A laser scanner looks out through a slot in the foot of a robot's removable front hatch. This piece lines the slot and hides the inside. Heights are from the scan plane.

- Scanner: 70 mm across, from 32 mm below to 9 mm above the plane. Its lenses are 9 mm high, centred on the plane.
- Nothing may stand in its view over 130° ahead, and stray reflections must not reach it.
- The hatch offers two cheeks, 192.3 mm apart, and a roof 5.5 mm up.
- The body's opening has its lower edge 8.2 mm down; the hatch keeps 0.7 mm from it.
- The piece leaves forward with the hatch while the scanner stays.
- The front edge follows the body's surface, from supplied data.
- Dust and cleaning cloths reach it.
- 60 are needed each year.

A clear window would put two reflecting faces in the beam, so the slot stays open and this piece is only its floor and two ends.

There is little height. The floor's top lies 5.5 mm under the scan plane, 1 mm below the lenses' lower edge, and the floor is 2 mm thick, which leaves the 0.7 mm gap underneath. The ends are also 2 mm thick and stand 188 mm apart inside. They fit between the cheeks with 0.15 mm a side for adhesive. Printed PA12 varies by about 0.3%, or 0.6 mm over this width, so where a pair is tight the ends' outer faces are sanded to fit before bonding.

Behind, a round notch of 76 mm clears the scanner by 3 mm. The piece ends 2 mm ahead of the scanner's axis, so the notch is open to the rear and the hatch lifts away forward.

The front edge is cut to the body's curved surface, which suits printing in PA12. It is painted matt black against stray light. A matt surface prevents mirror reflections but still scatters: a light grey would return about 40% of the light that strikes it, this black about 5%. The pigment must be carbon black, which is dark at the laser's wavelength too, be it red or near infrared; some other blacks are bright in the infrared.

The part in FreeCAD (millimetres):

```python
"""Scanner sill. Floor and ends of the open slot, painted matt black against stray light, with carbon black as pigment, which is dark at the laser's wavelength too. Nothing lies in the beam, over 130 degrees ahead."""

import math
import FreeCAD as App
import Part
from FreeCAD import Vector

LOWER_ROWS = (  # base and column, in one flowing surface
    (95, 254, 254, 254, 2, 0, 0), (125, 254, 254, 254, 2, 0, 0), (155, 254, 254, 254, 2, 0, 0), (185, 254, 254, 254, 2, 0, 0), (210, 254, 254, 254, 2, 0, 0), (260, 250, 251, 250, 2, 26, 0),
    (304, 244, 246, 245, 2, 52, 0), (326, 237, 240, 240, 2, 60, 0), (338, 212, 214, 218, 2.1, 53, 4), (355, 182, 180, 185, 2.3, 39, 14), (390, 165, 141, 146, 2.8, 22, 14),
    (445, 161, 110, 117, 3.4, 6, 3), (520, 161, 104, 110, 3.6, 0, 0), (590, 161, 104, 110, 3.6, 0, 0), (660, 161, 104, 110, 3.6, 0, 0), (720, 161, 104, 110, 3.6, 0, 0), (780, 161, 104, 110, 3.6, 0, 0))
SWELL_HALF = 80  # the hatch's foot swells round the scanner within this half width, and eases back beside it
SHOULDER_LEVEL, SHOULDER_EASE = 0.5, 0.3  # the base's shoulder climbs from the front to this share of the dip above its rows
GAP = 0.7  # round a panel in its opening
GLUE = 0.15  # bond line
FAR = 400  # beyond every skin
SCAN_Z, SCANNER_EYE = 346, 32  # the level plane that the scanner sweeps, and its height over the scanner's foot
SHELF_Z = SCAN_Z - SCANNER_EYE
SCANNER_Y = -118
SCANNER_D = 70
SCANNER_H = 41
HATCH_HALF, HATCH_TOP, HATCH_CORNER = 101, 684, 11  # the top lies just behind the torso's edge, so that the hatch tilts out under it
SLOT_HALF, SLOT_H, SLOT_CORNER = 94, 11, 5  # the scanner looks out through an open, level slot in the hatch's foot
SILL_T, SILL_BACK, SILL_PLAY = 2, -120, 3  # the slot's floor and ends
HATCH_FOOT = SCAN_Z - SLOT_H / 2 - SILL_T - GAP


def polar(r, angle):
    return r * math.cos(math.radians(angle)), r * math.sin(math.radians(angle))


def block(xs, ys, zs):
    return Part.makeBox(xs[1] - xs[0], ys[1] - ys[0], zs[1] - zs[0], Vector(xs[0], ys[0], zs[0]))


def trough(half, zs, corner):
    """A block from the middle plane out through the front, with its two lower long edges rounded."""
    bar = block((-half, half), (-FAR, 0), zs)
    edges = [e for e in bar.Edges if abs(e.CenterOfMass.z - zs[0]) < 1e-3 and abs(abs(e.CenterOfMass.x) - half) < 1e-3]
    return bar.makeFillet(corner, edges)


def smoothed(rows, step):
    """Sections at about even steps on the cubic spline that the rows control."""
    rows = [[2 * a - b for a, b in zip(rows[0], rows[1])], *rows, [2 * a - b for a, b in zip(rows[-1], rows[-2])]]
    sections = []
    for four in zip(rows, rows[1:], rows[2:], rows[3:]):
        count = max(3, round(math.dist(four[1], four[2]) / step))
        for t in (k / count for k in range(count)):
            weights = ((1 - t) ** 3, 3 * t**3 - 6 * t**2 + 4, -3 * t**3 + 3 * t**2 + 3 * t + 1, t**3)
            sections.append([sum(w * v for w, v in zip(weights, column)) / 6 for column in zip(*four)])
    return sections + [rows[-2]]


def oval(n, angles, crown=0.25):
    """Points round a unit section: fullness n of 2 is an ellipse, 6 nearly square; crown bows its sides, which gives a formed half its draft."""
    for c, s in (polar(1, angle) for angle in angles):
        r = 1
        for _ in range(8):
            r /= (abs(r * c) ** n + (1 - crown) * abs(r * s) ** n + crown * (r * s) ** 2) ** (1 / n)
        yield r * c, r * s


def lofted(rings, tolerance):
    """A smooth solid through rings of points; the ends stay flat."""
    surface = Part.BSplineSurface()
    surface.approximate(Points=[ring + ring[:1] for ring in rings], DegMin=3, DegMax=3, Continuity=2, Tolerance=tolerance, ParamType="ChordLength")
    side = surface.toShape()
    ends = [Part.Face(Part.Wire([e])) for e in side.Edges if len(e.Vertexes) == 1]
    shell = Part.Shell([side, *ends])
    shell.sewShape()
    return Part.Solid(shell)


def upright_rings(rows, step, angles):
    def climb(v):  # level behind the seam, so that the rear cover leaves its tool
        return SHOULDER_LEVEL - (1 + SHOULDER_LEVEL) * (math.hypot(min(v, 0), SHOULDER_EASE) - SHOULDER_EASE) / (math.hypot(1, SHOULDER_EASE) - SHOULDER_EASE)

    def bow(x, v):
        out = abs(x / SWELL_HALF) ** 3
        return (1 - out) * math.exp(-out / 2) * min(v, 0) ** 2

    def section(z, half, front, back, n, dip=0, swell=0):
        return [Vector(half * u, (back if v > 0 else front) * v - swell * bow(half * u, v), z + dip * climb(v)) for u, v in oval(n, angles)]

    return [section(*row) for row in smoothed(rows, step)]


def skin(rows):
    return lofted(upright_rings(rows, 12, range(0, 360, 5)), 0.04)


half = SLOT_HALF + SILL_T
sill = trough(HATCH_HALF - GAP, (HATCH_FOOT + GAP, HATCH_TOP - GAP), HATCH_CORNER - GAP)
sill = sill.common(block((-half, half), (-FAR, SILL_BACK), (0, SCAN_Z + SLOT_H / 2 - GLUE)))
sill = sill.cut(trough(SLOT_HALF, (SCAN_Z - SLOT_H / 2, SCAN_Z + SLOT_H / 2), SLOT_CORNER))
sill = sill.common(skin(LOWER_ROWS))
sill = sill.cut(Part.makeCylinder(SCANNER_D / 2 + SILL_PLAY, SCANNER_H, Vector(0, SCANNER_Y, SHELF_Z)))

result = sill
Part.show(result)
```
